Clients sit in a barber chair for up to an hour, and this is the padding under them. Datum: the seat's swivel axis, and the top face of the plywood board that the padding is glued to.

- The board is 458 mm wide. It reaches from 312 mm ahead of the axis, with a slightly bowed front edge, to 167 mm behind.
- A 1 mm cover is pulled over the padding and stapled under the board. It has one sewn seam from front to back on each side, 125 mm from the middle at the rear and 165 mm at the front.
- The backrest's rounded lower edge passes about 190 mm behind the axis, 70 mm above the board.
- On each side the flat inner face of a cast side rail stands 232 mm from the middle, and rises to about 60 mm above the board at the rear.
- The covered seat may rise at most 175 mm above the board.
- Load: 180 kg, sometimes on the front edge.
- The client's legs hang over the front.
- Yearly need: 1,200.

An hour's sitting asks for depth where the weight is, and a front edge that does not cut into the thighs. I mould the foam in one piece, at about 45 kg/m³, because a domed shape with round edges would take several glued layers of slab.

It is 105 mm thick at its highest, 170 mm ahead of the axis, and falls to about 55 mm at the rear. The client therefore sits slightly back, towards the backrest. The top also drops about 9 mm to each side. Spread over some 0.14 m², 180 kg is about 13 kPa.

The upper edge is rounded to 27 mm, which eases the front under the knees and lets the cover pull down without folds. Two shallow grooves, 2.5 mm deep, follow the cover's seams so that the stitching lies in a crease. The sides stop at the board's edge, well clear of the backrest. They must not bulge beyond it, as the cover passes only 2 mm from the side rails.

CAD program (CadQuery, mm):

```python
"""Seat foam. The origin is on the swivel axis, at the underside of the 18 mm board; the front is at -y.

PLAN, CROWN and ROLL are those of the covered seat; the foam lies 1 mm inside them.
"""

from math import cos, radians
import cadquery as cq

Z = cq.Vector(0, 0, 1)
COVER = 1
BOARD = 18
PLAN = [(0, -328, 1100), (227, -290, 50), (230, 168, 34), (-230, 168, 34), (-227, -290, 50)]  # corners and their radii
CROWN = [(-340, 92), (-265, 115), (-170, 124), (-60, 113), (50, 92), (180, 72)]  # (y, height) along the middle
FALL = 10  # of the crown to the sides
ROLL = 28  # radius of the upper edge
SEAM = [(125, 172), (125, 60), (125, -60), (132, -190), (165, -310)]
SEAM_WIDTH, SEAM_DEPTH = 12, 2.5


def corner_arcs(corners, inset):
    """Start, middle and end of each rounded corner, moved inwards."""
    points, arcs = [cq.Vector(x, y) for x, y, _ in corners], []
    for i, (_, _, radius) in enumerate(corners):
        before = (points[i] - points[i - 1]).normalized()
        after = (points[(i + 1) % len(points)] - points[i]).normalized()
        inwards = (after - before).normalized()
        center = points[i] + inwards * (radius / cos(before.getAngle(after) / 2))
        outwards = [before.cross(Z), inwards * -1, after.cross(Z)]
        arcs.append([(center + d * (radius - inset)).toTuple()[:2] for d in outwards])
    return arcs


def crown_section(y, height):
    half = 230 + 10
    edge = height - COVER - FALL
    return (
        cq.Workplane("XZ", origin=(0, y, 0))
        .moveTo(-half, edge)
        .lineTo(-half, -5)
        .lineTo(half, -5)
        .lineTo(half, edge)
        .spline([(0, height - COVER), (-half, edge)], includeCurrent=True)
        .close()
        .val()
    )


def on_top(shape, point):
    ray = cq.Edge.makeLine(point, point + Z * 200)
    hit = max(ray.intersect(shape).Vertices(), key=lambda v: v.Z)
    at = cq.Vector(hit.X, hit.Y, hit.Z)
    return at, cq.Workplane(obj=shape).faces(">Z").val().normalAt(at)


def seam(top, points, width, depth):
    """A sewn crease: the cover swells up on both sides of it."""
    line, sections = cq.Edge.makeSpline([cq.Vector(*p) for p in points]), []
    for t in [(1 - cos(radians(angle))) / 2 for angle in range(0, 181, 12)]:
        at, normal = on_top(top, line.positionAt(t))
        across = normal.cross(line.tangentAt(t))
        sections.append(
            cq.Workplane(cq.Plane(at, across, across.cross(normal)))
            .moveTo(0, -depth)
            .threePointArc((width * 0.4, -depth * 0.33), (width, 1))
            .lineTo(width, 8)
            .lineTo(-width, 8)
            .lineTo(-width, 1)
            .threePointArc((-width * 0.4, -depth * 0.33), (0, -depth))
            .close()
            .val()
        )
    return cq.Solid.makeLoft(sections)


crown = cq.Solid.makeLoft([crown_section(y, height) for y, height in CROWN])

# The plan, standing on the board
arcs = corner_arcs(PLAN, COVER)
plan = cq.Workplane("XY", origin=(0, 0, BOARD)).moveTo(*arcs[-1][2])
for start, middle, end in arcs:
    plan = plan.lineTo(*start).threePointArc(middle, end)
body = plan.close().extrude(200)

# The pad without its creases
body = body.intersect(cq.Workplane(obj=crown))
body = body.faces(">Z").edges().fillet(ROLL - COVER)

crease = cq.Workplane(obj=seam(crown, SEAM, SEAM_WIDTH, SEAM_DEPTH))
result = body.cut(crease).cut(crease.mirror("YZ"))
```
